Service depots reach a floor robot's 230 g battery and its plug from below, with a screwdriver; this part closes that opening and carries the pack. Datum: robot's centre, front -y, z from the floor. The ABS chassis floor lies at z 10 to 13 and can be recessed round the opening. The bay spans x ±71.6 and y -112.7 to -69.3, with a room for the plug from x -66 to -42 that reaches y -124.5. The pack stands on z 13, 42 mm wide about y -91, its long edges rounded to 8 mm. A caster's well, 43.4 mm across, is centred at (0, -138). The floor is flat only within a radius of 146, and a brush frame starts at y -57.5. The robot slides over door sills, so nothing may hang below z 10. The yearly number is 500,000.

One plate has to cover both the bay and the plug's room, and still miss the caster. I make it of ABS like the chassis, 3 mm thick, so that it lies flush in the floor and its inner face comes to z 13 for the pack.

It is 152 mm wide, from y -58 to -126. Square front corners would lie 147 mm from the centre, off the flat floor, so they are cut back. A scoop of 24 mm radius leaves about 2 mm of floor round the caster's well.

Four countersunk 2.2 mm screws, two along each long side, hold it with their heads flush, so nothing catches on a sill. Two ribs, 1.2 mm thick and 2.5 mm high, run along the inside and stiffen the plate across its width. They stand in the corners that the pack's rounded edges leave free and also locate the cover in the bay. The mould is a plain two-part tool.

The part in CadQuery (millimetres):

```python
"""Battery cover."""

import cadquery as cq

WALL = 3  # shells
SUNK = (2.2, 8, 4.4, 1.1)
UNDER = 10
FLOOR = UNDER + WALL


def both_sides(*places):
    return [(side * x, y) for x, y in places for side in (1, -1)]


CASTER_Y = -138
FORK_D = 40
BAY_X = 71.6
BAY_Y = (-112.7, -69.3)
COVER_SCREWS = both_sides((40, -63), (32, -120))


def countersinks(body, places, face):
    """For SUNK screws that go in from below."""
    below = cq.Workplane(cq.Plane(origin=(0, 0, face), xDir=(-1, 0, 0), normal=(0, 0, -1)))
    return body.copyWorkplane(below).pushPoints(places).cskHole(SUNK[0] + 0.3, SUNK[2], 90)


def make_battery_cover():
    cover = (
        cq.Workplane("XY", origin=(0, 0, UNDER))
        .polyline([(76, -58), (76, -118), (68, -126), (-68, -126), (-76, -118), (-76, -58)])
        .close()
        .extrude(WALL)
        .edges("|Z")
        .fillet(3)
    )
    fork = cq.Workplane("XY", origin=(0, 0, UNDER)).center(0, CASTER_Y).circle((FORK_D + 8) / 2).extrude(WALL)
    ribs = (
        cq.Workplane("XY", origin=(0, 0, FLOOR))
        .pushPoints([(0, BAY_Y[0] + 0.9), (0, BAY_Y[1] - 0.9)])
        .rect(2 * BAY_X - 6, 1.2)
        .extrude(2.5)
    )
    return countersinks(cover.cut(fork).union(ribs), COVER_SCREWS, UNDER)


result = make_battery_cover()
```
